A micro gearmotor has to be held against the inside of a wall, in line with a pulley that runs in the wall on its own bearings. Design the piece between motor and wall.

Datum is the pulley's axis at the wall's inner face. The inner bearing's outer ring, 10 mm across, stands 0.5 mm out of the wall toward the motor; its turning inner ring is 7 mm across. Two M2 screws come through the wall at x = 9.5, y = ±3, and reach 3 mm past it.

The motor's face is 10 x 12 mm, long side along y, with a 4 mm boss 0.7 high and two M1.6 threads at y = ±4.5. Their screws are 4 mm long, with heads 3 mm wide and 1.6 high. The 3 mm shaft is 9.5 long and needs 5 mm inside the pulley, whose bore starts level with the bearing's end.

A clutch limits torque to 0.28 N m. Dry inside; 150 a year.

Alignment comes first, so the bearing itself locates the plate: a 10.02 mm register, 0.5 mm deep, fits over the outer ring. An 8 mm relief inside it keeps the inner ring free.

The plate is 4 mm thick, milled from 6061. That gives the M2 screws their 3 mm of thread and puts 9.5 - 4 + 0.5 = 6 mm of shaft into the pulley.

The motor's screws must go in first and end up under the bearing. A slot 3.6 mm wide and 2.4 deep takes their heads. The 1.6 mm left beneath clamps the motor, and the heads stop 0.3 mm below the bearing.

The outline is 19 x 12.6 mm: the motor's face plus an ear for the two screws. At √(9.5² + 3²) = 9.96 mm from the axis they see about 0.28 / 0.00996 = 28 N together. All holes and the register are cut from one side, so they agree with each other.

The part in CadQuery (millimetres):

```python
"""Pan motor plate. z = 0 on the motor's face. The pulley's inner bearing centres it; the heads of the motor's screws lie under that bearing."""

import cadquery as cq

CLEAR = {1.6: 1.8, 2: 2.4, 2.5: 2.9, 3: 3.4, 4: 4.5, 6: 6.6}
PAN_MOTOR_SCREWS = 9
BASE_ROOM = (58, 54, 28)
CHEEK_FLOOR = 34.5
PULLEY_BEARING = (6, 7, 10, 3)  # MR106, two in the wall: they carry the belt's pull on the pulley
PAN_PLATE, PAN_PLATE_T, PAN_PLATE_SCREWS, HEAD_SLOT = (-6, -6.3, 13, 6.3), 4, [(9.5, -3), (9.5, 3)], (3.6, 2.4)
PULLEY_FROM, PAN_MOTOR_OUT = CHEEK_FLOOR - 2 * PULLEY_BEARING[3], BASE_ROOM[0] / 2 - PAN_PLATE_T

x0, y0, x1, y1 = PAN_PLATE
recess = PAN_MOTOR_OUT + PAN_PLATE_T - PULLEY_FROM

plate = (
    cq.Workplane("XY", origin=((x0 + x1) / 2, (y0 + y1) / 2, 0))
    .box(x1 - x0, y1 - y0, PAN_PLATE_T, centered=(True, True, False))
    .edges("|Z")
    .fillet(1)
    .faces(">Z")
    .workplane(origin=(0, 0, 0))
    .rect(HEAD_SLOT[0], 2 * PAN_MOTOR_SCREWS)
    .cutBlind(-HEAD_SLOT[1])
    .pushPoints([(0, 0)])
    .hole(PULLEY_BEARING[2] + 0.02, recess)
    .pushPoints([(0, 0)])
    .hole(PULLEY_BEARING[1] + 1, recess + 0.3)
    .pushPoints([(0, 0)])
    .hole(4)
    .polarArray(PAN_MOTOR_SCREWS / 2, 90, 360, 2)
    .hole(CLEAR[1.6])
    .pushPoints(PAN_PLATE_SCREWS)
    .hole(2)
)

result = plate
```
